A reducer's output turns on two ball rows set back to back. This ring is the outer race of one row. Distances are from the housing face that it is pressed against.

- Housing seat: 146 mm, in iron; the ring is to have 0.04 mm of press. On one side of the reducer the housing ends 11 mm from the face.
- Balls: 34 of 9.5 mm on a 130 mm circle, 7 mm from the face. Contact at 40 degrees, from the face side.
- Forty loose 6 mm pins on a 128 mm circle end at the same face. The ring must keep them in.
- Axial preload 0.011 mm a row, set at assembly.
- Worst ball load 4.9 kN, in an emergency stop.
- 12,000 a year.

Ball loads of 4.9 kN call for a fully hard race, so the ring is 100Cr6: forged, turned, hardened through and ground.

The race radius is 4.95 mm, 0.52 of the ball's diameter. It runs into a 130 mm bore at the thick side. That side is 8 mm wide radially and overlaps the flat end of every pin by about 1.4 mm, so no separate retainer is needed.

Outside, the ring is ground to 146.04 mm. Pressing it in closes the raceway by about 0.034 mm, so the raceway is ground that much larger. The thick face is ground last. On one of a reducer's two rings it is matched to the gauged housing and carrier; this sets the 0.011 mm preload without shims. The width is 11 mm, flush with the housing on its shorter side.

The model, in build123d:

```python
"""Outer ring. As ground, before it is pressed in. Its thick side, which lies against the housing face, is at z = 0."""

from math import cos, radians, sin, sqrt
from build123d import *

CHAMFER = 0.5
EDGE_BREAK = 0.3
BALL_D = 9.5
BALL_CIRCLE_D = 130
CONTACT_ANGLE = 40
RACE_RADIUS = 4.95
BALL_INSET = 7  # from the housing face to the ball centres
RING_D = 146
RING_PRESS = 0.04
RING_SHRINK = 0.85 * RING_PRESS  # the raceway is ground this much larger, and closes as the ring is pressed in
RING_PRELOAD = 0.011  # axially in each row once pressed in, 3.6 kN; set on the thick face of one of a reducer's two rings
RING_WIDTH = 11
RING_SHOULDER_D = 130  # the thick face is also the ring pins' end stop


def polar(radius, angle):
    return radius * cos(radians(angle)), radius * sin(radians(angle))


RACE_OFFSET_R, RACE_OFFSET_Z = polar(RACE_RADIUS - BALL_D / 2, CONTACT_ANGLE)
OUTER_RACE_R = (BALL_CIRCLE_D + RING_SHRINK) / 2 - RACE_OFFSET_R + RACE_RADIUS
OUTER_RACE_START = BALL_INSET + RACE_OFFSET_Z + RING_PRELOAD
OUTER_RACE_END = OUTER_RACE_START - sqrt(RACE_RADIUS**2 - (RING_SHOULDER_D / 2 - OUTER_RACE_R + RACE_RADIUS) ** 2)


def corners(sketch, *points):
    """The vertices of a sketch at these points."""
    return [sketch.vertices().sort_by_distance((*point, 0))[0] for point in points]


outside, shoulder = (RING_D + RING_PRESS) / 2, RING_SHOULDER_D / 2
race_start, race_end = (OUTER_RACE_R, OUTER_RACE_START), (shoulder, OUTER_RACE_END)
with BuildPart() as ring:
    with BuildSketch(Plane.XZ) as section:
        with BuildLine():
            Polyline(race_end, (shoulder, 0), (outside, 0), (outside, RING_WIDTH), (OUTER_RACE_R, RING_WIDTH), race_start)
            RadiusArc(race_start, race_end, RACE_RADIUS)
        make_face()
        chamfer(corners(section, (outside, 0), (outside, RING_WIDTH), (OUTER_RACE_R, RING_WIDTH)), CHAMFER)
        chamfer(corners(section, (shoulder, 0)), EDGE_BREAK)
    revolve()

result = ring.part
```
